A conveyor's belt is tensioned by jack screws that pull the roller axles toward the frame's ends. Each screw needs an abutment that also closes the open end of its rail.

Datum: the inner face of the rail's web and the rail's underside.

- Rail: a channel 60 mm high with 3 mm flanges that reach 27 mm in from the web. A tongue of the web, 44 high, stands 5 mm past the flanges' ends and locates the part sideways.
- Jack screw: M6 with a 10 mm hexagon head, 21 mm from the web and 45 mm up. It pulls with up to 800 N.
- The part rests only on the flanges' ends and is held by the screw alone.
- Hands pass the corners.
- Four per conveyor, 800 a year.

The plate works as a short beam between the two flanges, 57 mm apart at their middles, with the screw off centre. At 800 N that bends it with 8.2 N m. In 5 mm S235, less the 6.6 mm hole, the stress is 8,240 / 105 = 79 MPa. A 3 mm plate would reach about 219 MPa, too near the steel's 235.

Five millimetres also brings it flush with the rail's tongue. The outline is 60 mm high, like the rail, and 31.7 mm wide, with 0.3 mm of play to the web so that it drops in after coating.

It has no bend and no thread, so it is laser cut in one pass. At 800 a year, tumbling rounds the edges with no handwork, and the corners have a 2 mm radius. Powder coating finishes it.

The model, in CadQuery:

```python
"""End plate."""

import cadquery as cq

CLEAR = {2.5: 2.9, 3: 3.4, 4: 4.5, 5: 5.5, 6: 6.6, 8: 9, 10: 11, 12: 13.5}
BELT_Z = 552
BELT_T = 2
FRAME_HALF = 230
CHANNEL = (60, 30)
CHANNEL_T = 3
CHANNEL_Z = 480
JACK_SCREW = (6, 40)
JACK_Y = 206
END_PLATE_T = 5
END_PLATE_Y = 195
ROLLER_R = 25
ROLLER_Z = BELT_Z - BELT_T - ROLLER_R

RAIL_TOP = CHANNEL_Z + CHANNEL[0]
AXLE_HALF = FRAME_HALF - CHANNEL_T


def end_plate_sheet():
    """It caps a rail's end, where the jack screw that pulls the axle clamps it. x runs from the conveyor's middle toward the web, whose inner face
    is at 227, and y up from the floor, with the rail's underside at 480."""
    return (
        cq.Workplane("XY", origin=(END_PLATE_Y, CHANNEL_Z, 0))
        .box(AXLE_HALF - 0.3 - END_PLATE_Y, RAIL_TOP - CHANNEL_Z, END_PLATE_T, centered=False)
        .edges("|Z")
        .fillet(2)
        .faces(">Z")
        .workplane(origin=(JACK_Y, ROLLER_Z, END_PLATE_T))
        .hole(CLEAR[JACK_SCREW[0]])
    )


result = end_plate_sheet()
```
